- Closes the gearbox end of a crane hoist's frame; 300 a year.
- Datum: the drum's axis; "out" is away from the girder.
- Gear case, outside: spigot Ø326 on the axis. M12 bolts (out/up): 168/−361, −8/−466, −128/−410, −232/−180, −169/79, 0/187, 169/79, 180/−170. M8: 55/−452, −229/−237, −144/130, 192/27. Dowel Ø12, 14 mm deep: −75/−454.
- Motor, inside, at 110/−340: flange Ø300, spigot Ø230 × 4, four M12 on Ø265. It comes off with its Ø55 shaft sleeve.
- The Ø317 drum goes in from this end.
- Guide bar's M10 bolt: −215/0. Sling: −215/80.
- Side plate: from 478 to 448 inboard; beside it a torsion channel to 310 inboard, 158 down to 25 up. A cover reaches 225 out and 210 up.
- Travel buffer Ø125 at −520/−53; girder flange's top 135 down, its edge at −510.
- Loads: 16 kN toward the girder at the spigot, 4 kN m from the gear case.

Gear case and motor mesh through this plate, so both are seated on it. It is laser-cut from 20 mm S355. The seats are machined after the frame is welded, in line with the drum's other bearing.

The Ø326 hole does two jobs: it centres the gear case, and it lets the Ø317 drum through with 4.5 mm all round. A Ø12 dowel hole, 460 mm from the axis, takes the torque: 4,000/0.46 = 8.7 kN, or 8,700/(12 × 14) = 52 N/mm² on its wall. The 20 mm thickness gives the M12 threads 1.7 diameters, all but one: the gear case's bolt at 168/−361 comes out in the motor's recess, where 20 − 4.5 = 15.5 mm leave it 1.3. That is still above the one diameter usual in steel, but this bolt must not reach deeper than 15.5 mm, or it stands out toward the motor.

On the inner face, a recess Ø230 × 4.5 mm centres the motor. The Ø80 hole behind it passes the shaft with its sleeve, so the motor can leave without opening the gear case.

The outline follows what it carries: a round lobe behind the motor's flange, and a nose toward the girder that meets the buffer and stays 15 mm above the flange. The outer edges are broken by 0.5 mm for hands and paint.

The part in build123d (millimetres):

```python
"""Far end plate.

x runs out from the girder's middle and y up from the runway rail's top, so the drum's axis is at 760/505. The outer face is z = 0, the inner z = 20.
"""

from math import acos, atan2, cos, degrees, dist, radians, sin
from build123d import *

BEAM_TOP_H = 330
JOINT_T = 40
FLANGE_H = BEAM_TOP_H + JOINT_T  # the trolley's running face
STOP_X = 240
FAR_PLATE_T = 20
SIDE_X = 282
SIDE_FOOT_H = 190
COVER_X = 985
COVER_EDGE_X = 775
COVER_TOP_H = 715
COVER_FOOT_H = 330
COVER_R = 70
SLING_HOLE_D, SLING_HOLE = 30, (545, 585)
DRUM_X, DRUM_H = 760, 505
GUIDE_BAR_OFFSET = 215
MOTOR_X, MOTOR_H = 870, 165
MOTOR_FLANGE_D = 300
MOTOR_SPIGOT_D = 230
MOTOR_SCREWS = (265, (45, 135, 225, 315))
MOTOR_RECESS_T = 4.5
STAGES = ((2, 22, 103), (2.5, 17, 111), (4, 17, 79))  # normal module, pinion, wheel
HELICES = (15, 0, 0)  # the fast stage is helical, with a right-handed pinion
SLOW_SHAFT_ANGLE = -70
CASE_SPIGOT_D = 326
CASE_BOLT_OUT = 17
CASE_LUG_OUT = 24
FRAME_DOWEL = (12, 28)  # sets the case to the motor's pinion, and takes the drum's torque into the frame
MOTOR_HOLE_D = 80
EDGE_BREAK = 0.5  # on the free cut edges of the large plates, for hands and paint
CUT = Mode.SUBTRACT


def polar(radius, angle, centre=(0, 0)):
    return centre[0] + radius * cos(radians(angle)), centre[1] + radius * sin(radians(angle))


def bearing_angle(a, b):
    """The direction from a to b."""
    return degrees(atan2(b[1] - a[1], b[0] - a[0]))


def circle_of(pattern, centre=(0, 0)):
    return [polar(pattern[0] / 2, angle, centre) for angle in pattern[1]]


def on(z, points):
    return [Pos(x, y, z) for x, y in points]


def outline(points, plane=Plane.XY):
    """A polygon; a third number rounds that corner."""
    with BuildSketch(plane) as sketch:
        turn = sum(a[0] * b[1] - a[1] * b[0] for a, b in zip(points, [*points[1:], points[0]]))
        Polygon(*[p[:2] for p in points][::1 if turn > 0 else -1], align=None)
        for x, y, radius in (p for p in points if len(p) == 3):
            fillet(sketch.vertices().sort_by_distance((x, y, 0))[0], radius)
    return sketch.sketch


def pitch_d(module, count, helix):
    return module * count / cos(radians(helix))


def drill(d, depth, *places):
    """Holes from the places, against their z. Tapped holes have the thread's major diameter."""
    with Locations(*places):
        Cylinder(d / 2, depth, align=(Align.CENTER, Align.CENTER, Align.MAX), mode=CUT)


def rim_edges(part):
    """The outline of a flat plate, on both faces."""
    faces = part.faces().sort_by(Axis.Z)
    return ShapeList([*faces[0].outer_wire().edges(), *faces[-1].outer_wire().edges()])


def end_plate_crown():
    """The upper outline of both end plates, from the cover to the nose that meets the buffers."""
    nose, clear = STOP_X - 15, FLANGE_H + 15
    return [(COVER_X, COVER_TOP_H, COVER_R), (COVER_EDGE_X, COVER_TOP_H), (480, 695, 30), (415, 590, 30), (nose, 558, 20),
            (nose, clear, 10), (SIDE_X, clear, 10)]


def behind_case(*points):
    return on(FAR_PLATE_T, [(DRUM_X - x, DRUM_H + y) for x, y in points])


def far_end_threads():
    """For the gear case and the motor."""
    return behind_case(*CASE_BOLTS) + on(FAR_PLATE_T, circle_of(MOTOR_SCREWS, (MOTOR_X, MOTOR_H)))


def gear_centres():
    """The motor's, the fast and the slow shaft's, and the drum's axis."""
    first, second, third = (pitch_d(module, pinion + wheel, helix) / 2 for (module, pinion, wheel), helix in zip(STAGES, HELICES))
    motor, slow = (DRUM_X - MOTOR_X, MOTOR_H - DRUM_H), polar(third, SLOW_SHAFT_ANGLE)
    apart = dist(slow, motor)
    swing = degrees(acos((second ** 2 + apart ** 2 - first ** 2) / (2 * second * apart)))
    return motor, polar(second, bearing_angle(slow, motor) + swing, slow), slow, (0, 0)


INPUT, FAST, SLOW, OUTPUT = gear_centres()
CASE_ROOM = [(INPUT, 45), (FAST, 116), (SLOW, 149), (OUTPUT, 170)]


def round_case(out, *places):
    """Points so far outside the room of a shaft, at an angle."""
    return [polar(CASE_ROOM[k][1] + out, angle, CASE_ROOM[k][0]) for k, angle in places]


CASE_BOLTS = [*round_case(CASE_BOLT_OUT, (0, 200), (1, -95), (1, -35), (2, 0), (3, 25), (3, 90), (3, 155)), (-180, -170)]
CASE_DOWELS = round_case(CASE_BOLT_OUT, (1, -65), (3, 74))
CASE_LUGS = round_case(CASE_LUG_OUT, (1, -122), (2, -19), (3, 42), (3, 172))

motor, lobe = (MOTOR_X, MOTOR_H), MOTOR_FLANGE_D / 2
with BuildPart() as part:
    extrude(outline([*end_plate_crown(), (SIDE_X, SIDE_FOOT_H), (490, SIDE_FOOT_H, 40), (660, MOTOR_H - lobe, 100),
                     (MOTOR_X + lobe, MOTOR_H - lobe, lobe - 5), (MOTOR_X + lobe, 260, 100), (COVER_X, COVER_FOOT_H)]), FAR_PLATE_T)
    chamfer(rim_edges(part), EDGE_BREAK)
    drill(CASE_SPIGOT_D, FAR_PLATE_T, (DRUM_X, DRUM_H, FAR_PLATE_T))
    drill(12, FAR_PLATE_T, *far_end_threads())
    drill(8, FAR_PLATE_T, *behind_case(*CASE_LUGS))
    drill(FRAME_DOWEL[0], FAR_PLATE_T, *behind_case(CASE_DOWELS[0]))
    drill(SLING_HOLE_D, FAR_PLATE_T, (*SLING_HOLE, FAR_PLATE_T))
    drill(MOTOR_SPIGOT_D, MOTOR_RECESS_T, (*motor, FAR_PLATE_T))  # IEC 132 B5
    drill(MOTOR_HOLE_D, FAR_PLATE_T, (*motor, FAR_PLATE_T))
    drill(11, FAR_PLATE_T, (DRUM_X - GUIDE_BAR_OFFSET, DRUM_H, FAR_PLATE_T))

result = part.part
```
